The outer segment of a prosthetic thumb bends on a hinge, pulled by a bar. Datum: the hinge axis, in the middle of the thumb's width; x away from the pad, y along the hinge, z to the tip (mm).

- The thumb's lug fills y = -7.25 to 0, with a radius of 3.4 round the axis. This part grips the hinge pin's 3 mm shank on the other side.
- The thumb is 14.5 wide and ends 3.8 before the axis. It reaches 10.6 to the pad side, where its corner is rounded by 6.7.
- The bar is 2.6 thick and 5.2 wide, centred on y = 0. It comes from the thumb at the inner end, 8° off z toward the pad at 0° of bend and 61° at 70°. Its 2.5 pin is held in this part at x = -5.3, z = 8.2.
- It bends from 0 to 70° without touching the thumb.
- The bar pulls with up to 70 N. Knocks on the pad: 10 N.
- It ends 30 to 35 past the hinge.
- 50 a year, scaled to the wearer.

The 70° of bend decides the inner end. Cut square at z = 4.2, its pad-side corner would swing to 6.8 mm behind the axis, at a height where the thumb reaches to within 4.5 mm of it, and the two would collide. So the end slopes back toward the pad, with a further bevel at the corner.

The lug takes the free half of the width from y = 0.3 and has a radius of 3.4 mm round the 3 mm hole. The bar enters a pocket 7.6 mm wide, open to the inner end and the pad side, since the bar swings from one toward the other. Bosses narrow it to 3 mm and guide the bar. The pin's hole runs right through, and 70 N on about 11 mm of bearing gives 2.5 MPa.

PA12 bears that easily, and printing from nylon powder lets the size follow the wearer. The tip ends 31.5 mm past the hinge. The pad has a 4.5 mm end radius and 3.4 mm edges, so beyond the pocket no sharp edge meets what is held.

The model, in OpenSCAD:

```openscad
// Thumb tip.

$fn = 96;

PLAY = 0.3;
FIT = 0.15;
LEAD_IN = 0.3;
FAR = 60;  // beyond the hand
WIDTH = 14.5;
LUG_R = 3.4;
PAD = -8.8;
PAD_EDGE = 3.4;
TIP_START = 4.2;
TIP_CORNER = 1.2;
TIP_POCKET = 7.6;
TIP_POCKET_OVER = 3.2;
TIP_POCKET_BACK = -1.8;
LUG_WEB = -0.5;
BOSS_R = 2.3;
ROD_T = 3;
LINK_PIN_D = 2.5;
TIGHT = -0.02;
HINGE_PIN_D = 3;
THUMB_TIP = 31.5;
THUMB_PAD_R = 4.5;
THUMB_LEANS = 1.8;
THUMB_PIN = [-5.3, 8.2];
eps = 0.01;

// Extrudes a side view (x, z) from y0 to y1.
module across(y0, y1) {
    translate([0, max(y0, y1), 0])
        rotate([90, 0, 0])
            linear_extrude(abs(y1 - y0))
                children();
}

// A hole along y from its mouth y0 to y1.
module bore(d, p, y0, y1, lead_in = LEAD_IN) {
    depth = abs(y1 - y0);
    translate([p[0], y0, p[1]])
        rotate([y1 > y0 ? -90 : 90, 0, 0])
            rotate_extrude()
                polygon([
                    [0, -eps],
                    [d / 2 + lead_in, -eps],
                    [d / 2 + lead_in, 0],
                    [d / 2, lead_in],
                    [d / 2, depth + eps],
                    [0, depth + eps]
                ]);
}

// A disc of radius r with a fully rounded rim.
module round_disc(r, edge) {
    rotate_extrude()
        intersection() {
            translate([r - edge, 0]) circle(edge);
            translate([0, -2 * edge]) square([2 * r, 4 * edge]);
        }
}

// The rounded finger end, running down past its sloping underside.
module blank() {
    hull() {
        for (side = [-1, 1]) {
            y = side * (WIDTH / 2 - PAD_EDGE);
            // pad corner
            translate([PAD + THUMB_PAD_R, y, THUMB_TIP - THUMB_PAD_R])
                rotate([90, 0, 0])
                    round_disc(THUMB_PAD_R, PAD_EDGE);
            // back corner
            translate([LUG_R - TIP_CORNER, y, THUMB_TIP - PAD_EDGE])
                rotate([0, 90, 0])
                    round_disc(PAD_EDGE, TIP_CORNER);
            // upright edges
            translate([PAD + PAD_EDGE, y, 0])
                cylinder(r = PAD_EDGE, h = 1);
            translate([LUG_R - TIP_CORNER, side * (WIDTH / 2 - TIP_CORNER), 0])
                cylinder(r = TIP_CORNER, h = 1);
        }
    }
}

module body() {
    difference() {
        blank();
        // sloping underside
        translate([LUG_R, 0, TIP_START])
            rotate([0, atan(THUMB_LEANS / (LUG_R - PAD)), 0])
                translate([-FAR / 2, -FAR / 2, -FAR])
                    cube(FAR);
        // relief at the pad's lower edge
        across(-WIDTH / 2 - eps, WIDTH / 2 + eps)
            polygon([
                [PAD - eps, TIP_START],
                [PAD + THUMB_LEANS, TIP_START],
                [PAD + THUMB_LEANS, TIP_START + THUMB_LEANS * 0.8],
                [PAD - eps, TIP_START + 2 * THUMB_LEANS + 1.2 * eps]
            ]);
    }
}

module lug() {
    across(PLAY, WIDTH / 2) {
        circle(LUG_R);
        translate([LUG_WEB, 0])
            square([LUG_R - LUG_WEB, TIP_START + THUMB_LEANS / 2 + 0.1]);
    }
}

module pocket() {
    bottom = LUG_R + FIT;
    translate([-FAR, -TIP_POCKET / 2, bottom])
        cube([FAR + TIP_POCKET_BACK, TIP_POCKET, THUMB_PIN[1] + TIP_POCKET_OVER - bottom]);
}

module bosses() {
    for (side = [-1, 1])
        across(side * ROD_T / 2, side * (TIP_POCKET / 2 + eps))
            translate(THUMB_PIN) circle(BOSS_R);
}

difference() {
    union() {
        difference() {
            union() {
                body();
                lug();
            }
            pocket();
        }
        bosses();
    }
    bore(HINGE_PIN_D, [0, 0], PLAY, WIDTH / 2);
    bore(LINK_PIN_D + TIGHT, THUMB_PIN, WIDTH / 2, -WIDTH / 2);
}
```
